The last gear of a floor robot's side-brush drive turns the brush at 120 rpm with 10 mN m, 45 at stall, and lets the owner pull the brush off to clear hair. On its axis, in mm above the floor, a PA6 case gives it an 8.2 bore from 14.5 to 19.3, and a cover gives it a 3.8 bore from 26.9 to 29.9, with a 0.3 lead-in at 45 degrees that opens it to 4.4 at the lower end. A 12-tooth pinion, module 0.5 with +0.3 profile shift, runs 19.5 away between 19.7 and 23.9, and must turn it at 5.5 to 1; the wheel above that pinion is 34 across and lies between 23.9 and 26.4, so it passes 2.5 from this gear's axis. The brush has a square hole, 5.16 wide at its top face at 13.2 and 5.02 at a ledge at 6.4, and its underside is at 4.2. Yearly need: 200,000.

Gear, shaft and snap fit in one piece save two joints. Acetal suits all three: it runs on PA6, and it springs.

The ratio asks for 66 teeth; a -0.3 shift matches the pinion at 19.5 mm. The teeth are 3.5 mm wide. At stall they carry 45 / 16.5 = 2.7 N, so a web of 1.3 mm is enough.

Below, an 8 mm journal runs in the case; above, a 3.6 mm spindle runs in the cover, with a 4.1 mm shoulder for upward push, which lands on the slope of the bore's lead-in. The journal is cored out, so that it has less thickness to sink.

The brush sits on a 5 mm square post, split by a 2.4 mm slot into two legs. Barbs stand out 0.4 mm and catch under the ledge. The legs bend over about 7.4 mm, a strain of 1.5 x 1.3 x 0.4 / 7.4² = 1.4%. Both barb flanks slope, so the brush clicks on and pulls off.

The model, in FreeCAD:

```python
"""Brush output gear. With its shaft, and the split square post that the brush clicks onto."""

import math
import FreeCAD as App
import Part
from FreeCAD import Vector

FINE = 0.6  # draft of ribs, bosses and bores
LEAD_IN = 0.3
MODULE, BACKLASH, SHIFT = 0.5, 0.06, 0.3  # module of the brush gears; thinning of each tooth; profile shift of pinions
HUB_Z = (4.2, 8.6)
HUB_TOP = 13.2
POST, POST_CATCH, POST_BARB, BRUSH_JOURNAL = 5, 6.4, 0.4, 8  # square post
BRUSH_TEETH = (12, 66)
BRUSH_CASE_TOP = 29.5
OUTPUT_Z = (19.4, 22.9)
CLUSTER_Z = (23.9, 26.4)


def polar(r, angle):
    return Vector(r * math.cos(math.radians(angle)), r * math.sin(math.radians(angle)), 0)


def lean(height, draft=FINE):
    return height * math.tan(math.radians(draft))


def oblong(width, length, z, corner=0, grow=0):
    x, y, r = width / 2 + grow, length / 2 + grow, corner + grow
    if not corner:
        return Part.makePolygon([Vector(u * x, v * y, z) for u, v in ((1, 1), (-1, 1), (-1, -1), (1, -1), (1, 1))])
    arcs = [Part.makeCircle(r, Vector(u * (x - r), v * (y - r), z), Vector(0, 0, 1), angle, angle + 90)
            for u, v, angle in ((1, 1, 0), (-1, 1, 90), (-1, -1, 180), (1, -1, 270))]
    edges = []
    for here, after in zip(arcs, arcs[1:] + arcs[:1]):
        edges += [here, Part.makeLine(here.Vertexes[-1].Point, after.Vertexes[0].Point)]
    return Part.Wire(edges)


def prism(width, length, z0, z1, corner=0):
    """The outline at z0, drawn up or down to z1 and narrowing by the draft."""
    inset = lean(abs(z1 - z0))
    return Part.makeLoft([oblong(width, length, z0, corner), oblong(width, length, z1, corner, -inset)], True, True)


def peg(d, z0, z1, draft=FINE):
    """A round pin or hole of diameter d at z0, narrowing toward z1."""
    height, base, way = abs(z1 - z0), Vector(0, 0, z0), Vector(0, 0, z1 - z0)
    if not draft:
        return Part.makeCylinder(d / 2, height, base, way)
    return Part.makeCone(d / 2, d / 2 - lean(height, draft), height, base, way)


def teeth(count, shift=0):
    """Involute teeth, 20 degrees; one stands on +x. Shifted teeth are cut deep: their contact ratio is 1.4 with all bearing play taken up."""
    pitch, pressure = MODULE * count / 2, math.radians(20)
    base, tip, root = pitch * math.cos(pressure), pitch + MODULE * (1 + max(shift, 0)), pitch - MODULE * (1.25 - min(shift, 0))
    involute = lambda angle: math.tan(angle) - angle
    thick = (MODULE * (math.pi / 2 + 2 * shift * math.tan(pressure)) - BACKLASH) / (2 * pitch) + involute(pressure)
    half = lambda r: math.degrees(thick - involute(math.acos(min(base / r, 1))))
    step = 360 / count
    radii = (root, (root + tip) / 2, tip)
    edges = []
    for k in range(count):
        mid = k * step
        rising = [polar(r, mid - half(r)) for r in radii]
        falling = [polar(r, mid + half(r)) for r in reversed(radii)]
        for points in (
            rising,
            (rising[-1], polar(tip, mid), falling[0]),
            falling,
            (falling[-1], polar(root, mid + step / 2), polar(root, mid + step - half(root))),
        ):
            edges.append(Part.Arc(*points).toShape())
    return Part.Face(Part.Wire(edges))


def hollow(r0, r1, z0, z1):
    """A ring-shaped pocket from its mouth at z0 to its floor at z1."""
    return peg(2 * r1, z0, z1, 3).cut(peg(2 * r0, z0, z1, -3))


def large_wheel(z0, z1, hub):
    """66 teeth on a rim and a thin web."""
    wheel = teeth(BRUSH_TEETH[1], -SHIFT).translated(Vector(0, 0, z0)).extrude(Vector(0, 0, z1 - z0))
    return wheel.cut(hollow(hub, 14, z1, z0 + 1.3))


tip, catch = HUB_Z[0], POST_CATCH - 0.1
top = BRUSH_CASE_TOP - 0.4
gear = large_wheel(*OUTPUT_Z, 3.2)
gear = gear.fuse([
    peg(BRUSH_JOURNAL, OUTPUT_Z[0], HUB_TOP, 0),
    peg(4.2, OUTPUT_Z[1], CLUSTER_Z[1] + 0.3),
    peg(3.6, CLUSTER_Z[1] + 0.3, top, 0),
]).removeSplitter()
ends = [e for e in gear.Edges if min(abs(e.CenterOfMass.z - z) for z in (HUB_TOP, top)) < 0.001]
gear = gear.makeChamfer(LEAD_IN, ends)

reach = POST / 2 + POST_BARB
barb = [(-2.3, tip), (2.3, tip), (reach, catch - 0.7), (reach, catch - 0.3), (2.3, catch + 0.15), (-2.3, catch + 0.15), (-reach, catch - 0.3), (-reach, catch - 0.7)]
barbs = Part.Face(Part.makePolygon([Vector(x, -2, z) for x, z in barb + barb[:1]])).extrude(Vector(0, 4, 0))
gear = gear.fuse([prism(POST, POST, HUB_TOP, tip), barbs]).removeSplitter()
gear = gear.cut(prism(2.4, POST + 1, tip, HUB_TOP))
gear = gear.cut(prism(2.2, POST - 0.4, HUB_TOP, OUTPUT_Z[1] - 1.5, 0.9))

result = gear.removeSplitter()
Part.show(result)
```
